Two taper roller bearings carry the tiller spindle of a tug, back to back in one housing. A ring between their inner rings decides how tightly they are set.

- The spindle's journal is 30 mm in diameter.
- The housing holds the outer rings 12 mm apart; the bearings are 17 mm wide.
- The bearings are 32006 X. The ring lies between the narrow ends of their inner rings, where an abutment may be 35 mm in diameter at most, to clear the cages.
- The housing's bore around the ring is 49 mm and does not turn.
- A lock nut clamps inner rings and spacer against the spindle's shoulder, which is 37 mm in diameter, with up to 10 kN.
- The swivel must have no play, yet turn easily by hand. Bearing widths vary from pair to pair.
- 120 a year; sealed in with grease.

The ring's length is its function: too long leaves play, too short makes the tiller stiff. I turn it from free-cutting steel 13 mm long and face it down to suit each pair of bearings, nominally to 12 mm: facing can't lengthen it, and the bearings' width tolerances can call for more than 12 mm. At 120 a year that is cheaper than holding every width in the stack to a fine tolerance. The model below shows the ring as fitted, at the nominal 12 mm; a comment there gives the 13 mm for turning.

The bore is 30.2 mm, so it slides over the journal. The outside is 35 mm, the most that clears the cages. The 37 mm of the spindle's shoulder would be 2 mm too much: the shoulder backs an inner ring's wide end, but the spacer meets the narrow ends, and at 37 mm it could rub on the cages. It stays 7 mm clear of the housing's bore.

With 0.4 mm chamfers the end faces have 164 mm². Less the 1 mm corners of the inner rings, about 114 mm² bear the load. Under 10 kN that is 87 MPa, well below the steel's yield point, so the ring keeps its length when the nut is tightened. A thin zinc plating covers all but the end faces: I face these after plating, so that no zinc adds to the length.

The part in OpenSCAD (millimetres):

```openscad
// Swivel spacer. Faced to suit its pair of bearings, it sets their preload.

$fn = 96;

SPINDLE_D = 30;
HOUSING_L = 46;
TAPER_W = 17;

function ring_profile(outer, bore, length, edge = 0.4) = [
    [outer / 2 - edge, 0], [outer / 2, edge], [outer / 2, length - edge], [outer / 2 - edge, length],
    [bore / 2 + edge, length], [bore / 2, length - edge], [bore / 2, edge], [bore / 2 + edge, 0]
];

SPACER_D = 35;    // the most that clears the cages at the inner rings' narrow ends
// Drawn as fitted, at its nominal length; turned 13 long, then faced down.
SWIVEL_SPACER = ring_profile(SPACER_D, SPINDLE_D + 0.2, HOUSING_L - 2 * TAPER_W);

rotate_extrude()
    polygon(SWIVEL_SPACER);
```
